In a three-limbed actuator, each limb's two rods swing on balls at the ends of a short axle. This piece fits round a metal core and gives the clamps something to grip. Datum: the axle's middle, z along it (mm).

- Core: a round aluminium spacer, 6 in diameter and 25 long, threaded M4.
- Ball studs: one screwed into each end of the core, with a collar of 7 seated at z ±12.5 and the ball's centre at ±20.
- Clamp: two half seats 8 in diameter, with 45° cones that start at z ±4.15 and open toward 11.9; the seats end at z ±6 or ±8.
- Load: up to 130 N on one ball, across the axle.
- Rod ends lean by up to 38° round the balls, so the ends must be slim.
- Thirty a year; indoors.

A sleeve is enough, as the core takes the bending. Alone, a printed waist of 8 mm with a 6.1 mm bore would see 130 × 20 / 33 = 79 MPa, which pulls its layers apart. The aluminium is over twenty times as stiff as PLA and carries nearly all of it.

So the sleeve can be printed upright, which keeps bore and waist round for the clamp. It is solid PLA; the wall at the waist is only 0.95 mm.

The waist is 8.5 mm long between 45° shoulders, which meet the cones of the seat with 0.1 mm of play at each end. The shoulders print without support. They rise to collars of 11.5 mm, which end at 10 mm from the middle. From there the sleeve tapers to 8.4 mm, to make room for the leaning rod ends. Its length equals the core's, 25 mm, so the studs' collars hold it in place.

The part in FreeCAD (millimetres):

```python
"""Cross axle. A sleeve on a metal core, which takes the bending; the collars of two ball studs hold it there."""

import FreeCAD as App
import Part
from FreeCAD import Vector

FIT = 0.2                                   # play of a printed fit
LEAD = 0.4                                  # lead-in chamfer
CORE_D, CORE_L = 6, 25                      # round M4 spacer
WAIST_D, WAIST_X, COLLAR_D, COLLAR_X, AXLE_END, AXLE_TIP_D = 8, 4.25, 11.5, 10, CORE_L / 2, 8.4

bore_r = (CORE_D + FIT / 2) / 2
lead = LEAD / 2
bore = [(bore_r + lead, AXLE_END), (bore_r, AXLE_END - lead), (bore_r, -AXLE_END)]

shoulder = WAIST_X + (COLLAR_D - WAIST_D) / 2
side = [(WAIST_D / 2, WAIST_X), (COLLAR_D / 2, shoulder), (COLLAR_D / 2, COLLAR_X), (AXLE_TIP_D / 2, AXLE_END)]
outline = bore + [(r, -z) for r, z in side[::-1]] + side
points = [Vector(r, 0, z) for r, z in outline]
profile = Part.Face(Part.makePolygon(points + points[:1]))
axle = profile.revolve(Vector(0, 0, 0), Vector(0, 0, 1), 360)

result = axle
Part.show(result)
```
